Cables for an outdoor camera boom run along the top of its steel bracket and need a roof. Take the boom's centre line as height 0 and the slew axis as x = 0.

The bracket's top face is at height 58. Its side faces stand 31 mm in front of the centre line and 33 mm behind it. M4 threads wait in them at height 45: in front at x = -340 and -130, behind at x = -500 and -130. From x = -400 outward, a drive's cover with its top at height 52 stands 3 mm off the front face.

Five cables of 5 to 8 mm and thinner earth wires pass, the highest reaching 98. A screw head on the bracket stands up to 72. At x = -531 your part meets a sheet-metal cable box with its top at height 100. At x = -80 it meets a taller hood, whose end wall comes down to height 100. Both will be welded to it.

Rain, sun, no load but wind. One per machine, 30 a year.

The bracket is already a floor, so the part only has to be an upside-down channel. It is cut from 1.5 mm DC01 and folded twice, 451 mm long to fill the gap between box and hood.

Its outer top is at 100, flush with the box and under the foot of the hood's end wall, for the welds. That puts the inside at 98.5, just over the highest cable, and leaves 40.5 mm above the bracket.

The sides fit over the bracket's faces, 64 mm apart inside, and hang down to height 38. They lap the bracket by 20 mm, so rain running off the top drips below the joint instead of into it. The front side, 1.5 mm thick, hangs behind the drive's cover with 1.5 mm to spare. The four M4 screws go in sideways through these laps, and no hole opens upward. The ends stay open for the cables. Once welded to box and hood, the whole run lifts off as one cover. It is painted white after welding, as bare DC01 rusts in the rain.

The model, in build123d:

```python
"""Duct."""

from collections import namedtuple
from build123d import *

X, Y, Z = Vector(1, 0, 0), Vector(0, 1, 0), Vector(0, 0, 1)
CUT = Mode.SUBTRACT
BOTH = (-1, 1)
SHEET = 1.5  # thickness of the duct's sheet
BOOM_W = 50
BRACKET_T = 6
SOCKET_PLAY = 2  # between the boom and the bracket's rear side
SOCKET_Y = (-BOOM_W / 2, BOOM_W / 2 + SOCKET_PLAY)
CHEEK_Y, REAR_Y = BRACKET_T - SOCKET_Y[0], SOCKET_Y[1] + BRACKET_T
DUCT_TOP = 100
DUCT_LAP = 38
DUCT_END = -80
CHAIN_BOX_X = (-640, -531)


def frame(origin, z, x=None):
    """A place whose z points along z."""
    return Location(Plane(origin=origin, z_dir=z, x_dir=x or (X if abs(Vector(z).X) < 0.9 else Y)))


Screws = namedtuple("Screws", "kind d length grip seats")
BUTTON = "ISO7380"
SUNK = "ISO10642"
CLEARANCE = {3: 3.4, 4: 4.5, 5: 5.5, 6: 6.6, 8: 9, 10: 11}
COUNTERBORE = {4: 7.5, 5: 9.5, 6: 11}
DUCT_Y = (-CHEEK_Y - SHEET, REAR_Y + SHEET)
DUCT_SCREWS = Screws(BUTTON, 4, 6, SHEET, [frame((x, y, 45), s * Y) for s, y, xs in zip(BOTH, DUCT_Y, ((-340, -130), (-500, -130))) for x in xs])


def block(x, y, z, mode=Mode.ADD):
    with Locations((sum(x) / 2, sum(y) / 2, sum(z) / 2)):
        Box(abs(x[1] - x[0]), abs(y[1] - y[0]), abs(z[1] - z[0]), mode=mode)


def rounds(places, d, z0, z1, mode=Mode.ADD):
    """A cylinder from z0 to z1 at each place."""
    with Locations(*[place * Pos(0, 0, (z0 + z1) / 2) for place in places]):
        Cylinder(d / 2, abs(z1 - z0), mode=mode)


def clear(screws, sunk=0, through=None):
    """Clearance holes through the clamped piece, with their countersinks, or counterbores sunk deep."""
    rounds(screws.seats, CLEARANCE[screws.d], 0.5, -(through or screws.grip) - 0.5, CUT)
    if sunk:
        rounds(screws.seats, COUNTERBORE[screws.d], 0, sunk, CUT)
    if screws.kind == SUNK:
        with Locations(*screws.seats):
            Cone(0, 1.13 * screws.d, 1.13 * screws.d, align=(Align.CENTER, Align.CENTER, Align.MAX), mode=CUT)


def flange(a, b, back, up, height, t=SHEET):
    """A right-angle bend (inside radius t) on the outer corner line a-b, and its flange, height high. The parent sheet runs toward back and ends 2 t short of the corner."""
    a, b, r = Vector(a), Vector(b), 2 * t
    plane = Plane(origin=a, x_dir=back, z_dir=back.cross(up))
    with BuildSketch(plane) as section:
        with BuildLine():
            RadiusArc((r, 0), (0, r), r)
            Polyline((0, r), (0, height), (t, height), (t, r))
            RadiusArc((t, r), (r, t), -t)
            Line((r, t), (r, 0))
        make_face()
    extrude(section.sketch, amount=(b - a).length, dir=(b - a).normalized())


DUCT_FLAT = (DUCT_Y[0] + 2 * SHEET, DUCT_Y[1] - 2 * SHEET)  # between the bends

with BuildPart() as duct:
    block((CHAIN_BOX_X[1], DUCT_END), DUCT_FLAT, (DUCT_TOP - SHEET, DUCT_TOP))
    for s, y in zip(BOTH, DUCT_Y):
        flange(*[(x, y, DUCT_TOP) for x in (CHAIN_BOX_X[1], DUCT_END)], -s * Y, -Z, DUCT_TOP - DUCT_LAP)
    clear(DUCT_SCREWS)

result = duct.part
```
